This piece frames two doors in the front of a bird cage, one above the other, and carries their fittings. Heights are from its feet, which stand on a rail, and widths from its middle line. Cross rails 276 mm long fit between its uprights at heights 11, 480 and 497; outside, 300 mm across, rails meet it at 497 and 586. The upper door has a round top of 131 mm radius centred at 597, and needs 7 mm clearance.

Plain 6 mm pivot shoulders turn in it: front to back at 606, 143.7 to each side; sideways through each upright at 515, where each pulls forward with up to 40 N. Another, which stands still, passes front to back at 741 on the middle line. A latch strike is held on the front of the left upright by two blind M3 nuts, 5 mm across, at 215 and 273. The cage stands indoors and is washed; 15,000 are needed a year.

One length of mild steel tube can be both uprights and the arch, which saves two joints just where the roof pivots sit. I take 12 mm square tube with a 1 mm wall. Its middle line is at 144 mm, which gives 276 mm inside and 300 outside, and the same 144 mm as bend radius keeps 7 mm round the door. That is twelve tube widths, an easy bend.

The tube is bent first and drilled afterwards in a jig, because bending would shift the holes. Pivot holes are 6.5 mm; two 0.07 mm layers of powder coat leave 0.36 mm of play on the shoulder. The two latch holes are 5.2 mm and go through the front wall only, so that each blind nut closes on one wall.

Strength is no issue: 40 N acting 18 mm above the nearest rail gives about 5 MPa. The feet are cut square to be welded on the bottom rail.

The model, in FreeCAD:

```python
"""Front arch. Z is the height above the floor that the cage stands on: the feet are at Z = 834. The front faces -Y."""

from math import cos, radians, sin
import FreeCAD as App
import Part
from FreeCAD import Vector

SIDES = (1, -1)                                         # right, then left
TUBE, TUBE_CORNER = 12, 1.5
WALL = 1
HALF = TUBE / 2
WIDE_HOLE = 6.5                                         # for the 6 mm pivot shoulders
RIVET_NUT_D = 5.2
BOTTOM_Z = 828
ARCH_Z = 1431
ARCH_R = 144
LANDING_Z = 1349
LATCH_Z = 1078
LATCH_SCREW = 29
ROOF_PIVOT = 3.5


def on_arch(radius, angle):
    return radius * cos(radians(angle)), ARCH_Z + radius * sin(radians(angle))


PIVOT_X, PIVOT_Z = on_arch(ARCH_R, ROOF_PIVOT)
CROWN_Z = ARCH_Z + ARCH_R
FOOT_Z = BOTTOM_Z + HALF


def square_bar(size, corner):
    """A solid bar with rounded corners along the arch."""
    leg = Part.makeBox(size, size, ARCH_Z - FOOT_Z, Vector(ARCH_R - size / 2, -size / 2, FOOT_Z))
    upright = [e for e in leg.Edges if abs(e.Vertexes[0].Z - e.Vertexes[1].Z) > 1]
    leg = leg.makeFillet(corner, upright)
    top = max(leg.Faces, key=lambda f: f.CenterOfMass.z)
    bend = top.revolve(Vector(0, 0, ARCH_Z), Vector(0, -1, 0), 180)
    left_leg = leg.mirror(Vector(0, 0, 0), Vector(1, 0, 0))
    return leg.multiFuse([bend, left_leg]).removeSplitter()


tube = square_bar(TUBE, TUBE_CORNER).cut(square_bar(TUBE - 2 * WALL, TUBE_CORNER - WALL))

# Roof pivots and crown, front to back
pivot_holes = [
    Part.makeCylinder(WIDE_HOLE / 2, TUBE + 2, Vector(x, -HALF - 1, z), Vector(0, 1, 0))
    for x, z in [(s * PIVOT_X, PIVOT_Z) for s in SIDES] + [(0, CROWN_Z)]
]

# Landing holes, across both legs
landing_holes = Part.makeCylinder(
    WIDE_HOLE / 2,
    2 * (ARCH_R + HALF + 1),
    Vector(-(ARCH_R + HALF + 1), 0, LANDING_Z),
    Vector(1, 0, 0),
)

# A rivet nut's hole goes through the near wall only
latch_holes = [
    Part.makeCylinder(
        RIVET_NUT_D / 2, TUBE + 2, Vector(-ARCH_R, 0, LATCH_Z + s * LATCH_SCREW), Vector(0, -1, 0)
    )
    for s in SIDES
]

result = tube.cut(pivot_holes + [landing_holes] + latch_holes)
Part.show(result)
```
